Three of these tie the front and rear of a wet bench's base frame together and carry its drip pan. At 40 benches a year that makes 120.

The front and rear rails are 38 mm square tubes with their centrelines 55 mm above the floor and their facing sides 781 mm apart. The cross rails join them square, one at the bench's middle and one 600 mm to each side.

The pan is 1,310 × 810 mm, flat underneath, and its floor lies 74 mm above the ground, level with the tops of the front and rear rails. If its outlet blocks it holds 26 litres of solvent. With its own 14 kg that is about 400 N, of which the middle cross rail takes up to five eighths, or 250 N. Solvent may drip on all of it.

The pan needs a level bed, so the cross rail uses the same 38 mm square section as the rails it joins: on a shared centreline all the tops come out at 74 mm. It is 304 tube with a 3 mm wall, sawn square to 781 mm so that both ends butt flat against the rails for welding.

Strength is not what sets the size. With 250 N spread along it, the moment is 250 × 0.781 / 8 = 24 N·m. On about 4,000 mm³ that gives 6 MPa.

The only other feature is a 4 mm hole in the middle of the underside. Welding closes both ends of the outer two cross rails, and without a vent the heated air would blow out through the last of the weld. It cannot drain these two, though: it is their only opening, and liquid standing in a 4 mm hole keeps air from coming in past it. The frame is passivated after welding, so a rubber plug must close the hole in each of the outer two before the acid goes on and stay in until the frame is rinsed and dry. Otherwise acid can be drawn in and stay there.

The middle cross rail must not be plugged. The front and rear rails each have two 7 mm holes in the face it butts against, and these open into its bore, so acid can come in from the rails. Its 4 mm hole lets the acid out again, while air follows through the 7 mm ones. Rinse water must be run through the rails until it leaves this hole clean.

CAD program (CadQuery, mm):

```python
"""Cross rail."""

import cadquery as cq

DEPTH = 965
SHEET = 1.5
TOE_Y = 105
BACK_Y = DEPTH - SHEET
TUBE = 38
TUBE_WALL = 3
TUBE_R = 5
VENT_D = 4
RAIL_YS = (TOE_Y + SHEET + TUBE / 2, BACK_Y - TUBE / 2)
CROSS_L = RAIL_YS[1] - RAIL_YS[0] - TUBE
DOWN = cq.Location((0, 0, 0), (0, 1, 0), 180)


def frame_tube(length, *drillings):
    """Square tube along x; each drilling is a diameter and its places, each through one wall."""
    bore = TUBE - 2 * TUBE_WALL
    inside = cq.Workplane("XY").box(length, bore, bore).edges("|X").fillet(TUBE_R - TUBE_WALL)
    part = cq.Workplane("XY").box(length, TUBE, TUBE).edges("|X").fillet(TUBE_R).cut(inside)
    for d, places in drillings:
        for place in places:
            part = part.cut(cq.Workplane(cq.Plane(place)).circle(d / 2).extrude(-TUBE / 2))
    return part


VENT_PLACES = [cq.Location((0, 0, -TUBE / 2)) * DOWN]

result = frame_tube(CROSS_L, (VENT_D, VENT_PLACES))
```
